On a dish wand's head, one layer does the rubbing. It is glued under a foam sponge and touches the dishes.

The sponge's lower face is flat. With x = 0 at its soap passage, 6 mm wide, it runs from a blunt tip at x = −57 to a round heel at 49. Its half widths are 27.5 mm at x = −55, 34 at −33, 37.5 at −5, 34.5 at 20 and 24 at 38; the tip's corners have 4 mm radii. The layer should end flush with it.

Soap comes down the passage and must spread and pass through to the dishes. The hand presses with up to 30 N while rubbing. The layer has to bend with the foam. Expect hot water and detergent. 500,000 a year.

Rubbing, bending and letting soap through point to a resin-bound nonwoven web: stiff fibres that scour, with open space between them.

I take it 4 mm thick, thin enough to follow the foam. It stays one plain layer without a hole. The soap arrives at its back, spreads between the fibres and comes out over an area, where a hole would drop it in one spot.

The outline is the sponge's own, with the same 4 mm corners, so no edge stands out to catch and peel. As a flat shape with one outline, it is cut from web on a steel-rule die, which is quick and needs only a cheap tool.

CAD program (CadQuery, mm):

```python
"""Scourer."""

import cadquery as cq

SCOURER_T = 4
SPONGE_TIP = -57
SPONGE_HEEL = 49
SPONGE_CORNER = 4
SPONGE_SIDE = [(-55, 27.5), (-33, 34), (-5, 37.5), (20, 34.5), (38, 24)]


def outline(tip, side, heel):
    """A blunt tip, curved sides and a round heel."""
    return (
        cq.Workplane("XY")
        .spline([*side, (heel, 0), *[(x, -y) for x, y in side[::-1]]])
        .threePointArc((tip, 0), side[0])
        .close()
    )


scourer = (
    outline(SPONGE_TIP, SPONGE_SIDE, SPONGE_HEEL)
    .extrude(SCOURER_T)
    .edges("|Z")
    .fillet(SPONGE_CORNER)
)

result = scourer
```
